We need a seal for the underside of a robot arm's base. A flat aluminium cover, 156 mm across and only 1.5 mm thick, closes the wiring room there. Four M3 screws on a 149 mm circle pull it down, metal to metal.

The seal lies on a ledge around the room. The ledge starts at the room's 136 mm bore and ends at a wall 143.2 mm across. With the cover down, 2 mm remains between ledge and cover.

It must keep out dust and splashing water to IP54, indoors, without bowing the cover between its screws. The cover comes off only for service. We need 4,000 a year.

The screws stand 149 × π/4 = 117 mm apart along their circle and the cover is thin, so the seal has to be soft. I choose closed-cell foam: it closes the gap with little force and does not soak up water.

The ring is 3 mm thick. The 2 mm gap squeezes it by a third, which leaves some spring for an uneven ledge or cover.

Its bore is 136 mm, flush with the room, so nothing hangs over the wires. The outside is 142.6 mm. That gives a 3.3 mm wide seal and leaves 0.3 mm to the ledge's wall, so the ring drops in without buckling.

The shape is a flat ring with square edges, cut from sheet on a steel-rule die.

The part in OpenSCAD (millimetres):

```openscad
// Base gasket.

$fn = 360;

GASKET_W = 3.3;
GASKET_T = 3;
BASE_ROOM_R = 68;

eps = 0.01;

module ring(inner, outer, height) {
    difference() {
        cylinder(r = outer, h = height);
        translate([0, 0, -eps])
            cylinder(r = inner, h = height + 2 * eps);
    }
}

ring(BASE_ROOM_R, BASE_ROOM_R + GASKET_W, GASKET_T);
```
